- Carries a motor armature and drives a water impeller at either end, one at a time, through a sliding coupling.
- Datum: mid-length. All but the armature is alike at both ends.
- Armature: 9.98 mm bore, 68 mm long, pressed on from one end, between 14.5 and 82.5 mm.
- Ball bearings of 8 mm bore, from 91 to 98 mm.
- Lip seals for an 8 mm h11 shaft, from 101.5 to 111.5 mm.
- Coupling with 6.8 mm bore, from 115 mm, driven by a 2.5 mm cross pin at 121.6 mm.
- Impeller bush of 5.08 mm bore and 15 mm length, from 129.9 mm, kept on by an M3 washer and nut.
- 0.32 N m at 3,000 rpm, 0.55 at peak, reversing; 37 N of inward thrust from the working impeller.
- Outside the seals, chlorinated water.
- 20,000 a year.

Everything is put on from the ends, so the shaft steps down outward: 10 or 10.5 mm in the middle, 8 at the bearings, 7.92 at the seals, 6.5 under the coupling, 5 under the impeller, and an M3 thread. It is turned from 316, as its ends stand in pool water.

The step from 10 to 10.5 mm stops the armature. The seal track is 0.08 mm under the bearing's bore, still inside h11, so a bearing slides over it without scoring it. A 15° cone leads the seal lips up from 6.5 mm. Bearing seats, tracks and journals are ground.

Plain 316 would be too soft for the seal tracks: the bar has some 200 HV, while lip seals ask for at least 45 HRC, about 450 HV. Pool grit under the lips would groove it and let water into the motor. So the shaft is carburised at low temperature, at least 0.02 mm deep, which gives the surface over 900 HV and leaves it stainless. This comes after grinding, which would cut through so thin a layer.

At the cross pin, 0.55 N m in a plain 6.5 mm section gives 10 MPa, and the hole raises that only to a level 316 carries easily. The 5 mm journal carries no drive torque. Its 6.5 mm shoulder takes the 37 N. The nut clamps against the journal's end, 15.3 mm out, which leaves the bush 0.3 mm of end play.

The part in CadQuery (millimetres):

```python
"""Pump shaft. Both ends are alike; the armature is pressed on up to a shoulder.
After grinding it is carburised at low temperature, at least 0.02 mm deep, to harden the seal tracks."""

import math
import cadquery as cq

PUMP_END = 94
PUMP_WALL = 3
ARMATURE_AT = -14.5
SHAFT_D, ARMATURE_SEAT, BEARING_SEAT, TRACK_D, DOG_SEAT, JOURNAL_D = 10.5, 10, 8, 7.92, 6.5, 5      # the seal track lies in h11, under the bearing's bore
NUT_D = 3
NUT_END = 7
RELIEF_D = 2.3
RELIEF_W = 1.2
BEARING_W = 7
DOG_AT = 115
CROSS_PIN_AT = 121.6
CROSS_PIN_D = 2.5
JAW_AT = 125.3
JAW_H = 2.4
JAW_GAP = 0.8
LINER_L = 15
LINER_FLANGE_T = 1
END_PLAY = 0.3
PUMP_IN = PUMP_END - PUMP_WALL
IMPELLER_AT = JAW_AT + 2 * JAW_H + JAW_GAP
JOURNAL_AT = IMPELLER_AT - LINER_FLANGE_T
SHAFT_STOP = JOURNAL_AT + LINER_L + END_PLAY
SHAFT_END, THREAD_END = SHAFT_STOP + NUT_END, SHAFT_STOP + RELIEF_W


def tan(degrees):
    return math.tan(math.radians(degrees))


def shaft_end(stock=0):
    """From the bearing's shoulder outward: bearing seat, seal track, a lead-in of 15 degrees for the lips, the dog's seat, the impeller's journal and the nut's thread.
    The ground seats have so much stock."""
    seat, track, dog, journal, thread = BEARING_SEAT / 2 + stock, TRACK_D / 2 + stock, DOG_SEAT / 2, JOURNAL_D / 2 + stock, NUT_D / 2
    bearing_end, lead_in = PUMP_IN + BEARING_W + 1, DOG_AT - (TRACK_D - DOG_SEAT) / 2 / tan(15)
    return [(seat, PUMP_IN), (seat, bearing_end), (track, bearing_end + 0.2), (track, lead_in - stock / tan(15)), (dog, DOG_AT), (dog, JOURNAL_AT), (journal, JOURNAL_AT),
            (journal, SHAFT_STOP - 0.2 - stock), (journal - 0.2 - stock, SHAFT_STOP), (thread, SHAFT_STOP), (thread, SHAFT_END - 0.4), (thread - 0.4, SHAFT_END)]


def make_ring(bore, outside, height):
    return cq.Workplane("XY").circle(outside / 2).circle(bore / 2).extrude(height)


r, seat = SHAFT_D / 2, ARMATURE_SEAT / 2
end = [*shaft_end(), (0, SHAFT_END)]
middle = [(seat - 0.2, -PUMP_IN), (seat, 0.2 - PUMP_IN), (seat, ARMATURE_AT), (r, ARMATURE_AT), (r, PUMP_IN - 0.45), (r - 0.45, PUMP_IN)]
shaft = (
    cq.Workplane("XZ")
    .polyline([(x, -z) for x, z in end[::-1]] + middle + end)
    .close()
    .revolve(360, (0, 0), (0, 1))
)
for z in (-THREAD_END, SHAFT_STOP):      # reliefs of the threads
    shaft = shaft.cut(make_ring(RELIEF_D, NUT_D, RELIEF_W).translate((0, 0, z)))

cross_pins = (
    cq.Workplane("YZ")
    .pushPoints([(0, -CROSS_PIN_AT), (0, CROSS_PIN_AT)])
    .circle(CROSS_PIN_D / 2)
    .extrude(SHAFT_D / 2, both=True)
)
shaft = shaft.cut(cross_pins)

result = shaft
```
